- In a rock drill's feed, two ropes end on the aluminium beam. This part ties them to it.
- Datum: the middle height of the beam's lower rails.
- The beam has an open channel on top, 110 wide inside. Its side wall is 10 thick, flat from 35 to 115 up, and can be drilled.
- A 75 mm cylinder moves along the channel's middle, centred 145 up.
- The ropes run 205 up, outside the channel and 53 from its wall's inner face. They hold on two steel tabs, each 60 long and 36 high, which are welded to this part 85 either side of its middle.
- The drill's carriage passes over with its underside 225 up.
- One rope pulls at a time, with 25 kN.
- Screws can be driven only from outside the beam.
- 60 a year.

The plate stands inside the channel against its wall, where 17.5 is free beside the cylinder. At 15 thick it clears by 2.5. It is S355, laser-cut and painted; the tabs can be welded to it before it meets the aluminium.

Since screws come from outside, the plate holds the threads: five M12 in a row, 80 apart and 70 up, in the flat part of the wall. Each has 15 of thread.

The rope pulls 135 above that row, which sets its length. The moment is 25 × 0.135 = 3.4 kNm. With the outer screws 160 from the middle, each takes 8.4 kN up or down and 5 kN along, 9.8 kN together. On 10 mm of aluminium that is 82 MPa. The rope also runs 53 to the side of the plate, which draws the end screw outwards with only about 2 kN.

So the plate is 370 long at the screws. It narrows upwards to the tabs, 130 each side of the middle. Its top is at 223, level with theirs and 2 under the carriage.

CAD program (build123d, mm):

```python
"""Rope anchor, drawn lying flat: x runs along the beam from the plate's middle, y is the height above the datum, and the face at z = 15 lies against the wall."""

import math
from build123d import *

def grid(us, vs):
    return [(u, v) for u in us for v in vs]


RAIL_PITCH = 140
SHOE_HALF = 45
RISER = 40
DECK_T = 15
DECK_Z = RAIL_PITCH + SHOE_HALF + RISER
ROPE_Z = DECK_Z - RISER / 2
ANCHOR_BOLTS = grid(range(-160, 161, 80), [70])
TAB_SIZE = 36
TAB_LENGTH = 60
TAB_SPREAD = 85
CUT = Mode.SUBTRACT


def across(axis, start, end):
    """The sketch plane of a feature that runs from start to end along the axis."""
    return {"X": Plane.YZ.offset(start), "Y": Plane.XZ.offset(-end), "Z": Plane.XY.offset(start)}[axis]


def mirrored(half):
    """A whole outline from its right half."""
    return [*half, *[(-p[0], *p[1:]) for p in reversed(half)]]


def wrap(*circles):
    """The outline that runs anticlockwise round corners (u, v) and circles (u, v, r); a negative radius is a hollow."""
    circles = [(Vector(c[0], c[1]), c[2] if len(c) > 2 else 0) for c in circles]
    runs = []
    for (a, ra), (b, rb) in zip(circles, circles[1:] + circles[:1]):
        out = (b - a).normalized().rotate(Axis.Z, -math.degrees(math.acos((ra - rb) / (b - a).length)))
        runs.append((a + out * ra, b + out * rb))
    with BuildSketch() as sketch:
        with BuildLine():
            for (start, end), (following, _) in zip(runs, runs[1:] + runs[:1]):
                Line(start, end)
                if (following - end).length > 1e-6:
                    TangentArc(end, following, tangent=end - start)
        make_face()
    return sketch.sketch


def outline(points, r=0):
    """A polygon whose corners (u, v) are rounded by r, or (u, v, radius) by their own radius."""
    if sum(a[0] * b[1] - a[1] * b[0] for a, b in zip(points, [*points[1:], points[0]])) < 0:
        points = points[::-1]
    circles = []
    for before, corner, after in zip([points[-1], *points], points, [*points[1:], points[0]]):
        here, radius = Vector(*corner[:2]), corner[2] if len(corner) > 2 else r
        a, b = (Vector(*before[:2]) - here).normalized(), (Vector(*after[:2]) - here).normalized()
        centre = here + (a + b) * (radius / a.cross(b).length)
        circles.append((centre.X, centre.Y, math.copysign(radius, b.cross(a).Z)))
    return wrap(*circles)


def slab(sketch, start, end, axis="Z", mode=Mode.ADD, at=((0, 0),)):
    """Extrudes a sketch, or a pattern of it."""
    plane = across(axis, start, end)
    extrude([plane * Pos(*p) * face for p in at for face in sketch.faces()], amount=end - start, dir=plane.z_dir, mode=mode)


def boss(d, start, end, axis="Z", at=((0, 0),), mode=Mode.ADD):
    with BuildSketch() as sketch:
        Circle(d / 2)
    slab(sketch.sketch, start, end, axis, mode, at)


def holes(d, start, end, axis="Z", at=((0, 0),)):
    boss(d, start, end, axis, at, CUT)


with BuildPart() as piece:
    half = ANCHOR_BOLTS[-1][0] + 25
    slab(outline(mirrored([(half, 45), (half, 110), (TAB_SPREAD + TAB_LENGTH / 2 + 15, ROPE_Z + TAB_SIZE / 2)]), 8), 0, DECK_T)
    holes(12, 0, DECK_T, at=ANCHOR_BOLTS)

result = piece.part
```
